Cables enter a robot's base over a flat shelf, and the wiring behind the sockets needs a roof against knocks and dripping water. Some of that wiring carries 400 V, so a metal hood must be earthed; the shelf is bare iron with an earth wire of its own. Distances run from the axis of the round drum next to it, heights from the shelf. An upright socket plate, 290 wide and 50 high, ends at 556 mm. The drum's skin has a radius of 345 mm, and at its foot a step 23 mm high begins 355 mm out. M5 threads lie in the shelf at 390 and 530 mm, 159 mm to each side of the middle. The hood is lifted off whenever a socket is changed. One goes on each of 300 robots a year.

The socket plate already closes the outer end and the drum the inner one, so the hood needs only a roof, two sides and something to screw down. A hat section does that with four bends in one blank and no welding.

It is 296 mm wide and 53 mm high in 2 mm sheet, which leaves 1 mm round the socket plate on the sides and above it. The 20 mm brims carry four 5.5 mm holes, far enough from the walls for the screw heads. The roof's inner edge is cut to a radius of 345.5 mm and follows the drum with half a millimetre to spare. The sides and brims stop short of the step, and above 24 mm the sides run on over it. Water that runs down the drum would find the half millimetre, so this seam, the 1 mm round the socket plate and the gaps at the step, up to 4 mm wide, are closed with sealant. It is cut whenever the hood comes off, and laid afresh afterwards.

DC01 bends cleanly, and zinc plating keeps rust off as long as the drips can dry; in standing water it wouldn't last. The hood stays unpainted, as its brims and screws earth it through the bare shelf, and no sealant goes between brims and shelf round the screws. The brims are bent first, while the blank is still open. The cut edges are drawn square, and are broken by 0.4 mm for the hands that lift it.

The part in FreeCAD (millimetres):

```python
"""Connector box. A hood over the shelf of the base, cut to the drum"""

import FreeCAD as App
import Part
from FreeCAD import Vector

CLEAR = {3: 3.4, 4: 4.5, 5: 5.5, 6: 6.6, 8: 9, 10: 11, 12: 13.5, 20: 22}
DRUM_R = 343
DRUM_WALL = 2
FOOT_TOP = 32
SHELF_END = 560
SHELF_TOP = 10
BOX_WIDTH, BOX_HEIGHT, BOX_WALL, BOX_BRIM = 296, 53, 2, 20


def corners(w, h, x=0, y=0):
    return [(x + i * w / 2, y + j * h / 2) for i, j in ((1, 1), (-1, 1), (-1, -1), (1, -1))]


SOCKET_WALL = SHELF_END - 4
BOX_HOLES = corners(140, BOX_WIDTH + BOX_BRIM + 2, -460)
DRUM_FOOT = FOOT_TOP + 1
BOX_TIP, BOX_HEEL, BOX_STEP = -314, -DRUM_R - 16, DRUM_FOOT + 1 - SHELF_TOP

half, t = BOX_WIDTH / 2, BOX_WALL
side = [(half - t, BOX_HEIGHT - t), (half - t, 0), (half + BOX_BRIM, 0), (half + BOX_BRIM, t), (half, t), (half, BOX_HEIGHT)]
hat = [Vector(-SOCKET_WALL, y, z) for y, z in side + [(-y, z) for y, z in reversed(side)]]
hood = Part.Face(Part.makePolygon(hat + hat[:1])).extrude(Vector(SOCKET_WALL + BOX_TIP, 0, 0))
for (y, z), r in (((half - t, BOX_HEIGHT - t), t), ((half, BOX_HEIGHT), 2 * t), ((half, t), t), ((half - t, 0), 2 * t)):
    edges = [e for e in hood.Edges
             if e.BoundBox.XLength > 1
             and abs(abs(e.CenterOfMass.y) - y) < 0.01
             and abs(e.CenterOfMass.z - z) < 0.01]
    hood = hood.makeFillet(r, edges)

hood = hood.cut(Part.makeCylinder(DRUM_R + DRUM_WALL + 0.5, 200, Vector(0, 0, -100)))
hood = hood.cut(Part.makeBox(-2 * BOX_HEEL, 400, 2 * BOX_STEP, Vector(BOX_HEEL, -200, -BOX_STEP)))
for x, y in BOX_HOLES:
    hood = hood.cut(Part.makeCylinder(CLEAR[5] / 2, t + 2, Vector(x, y, -1)))

result = hood
Part.show(result)
```
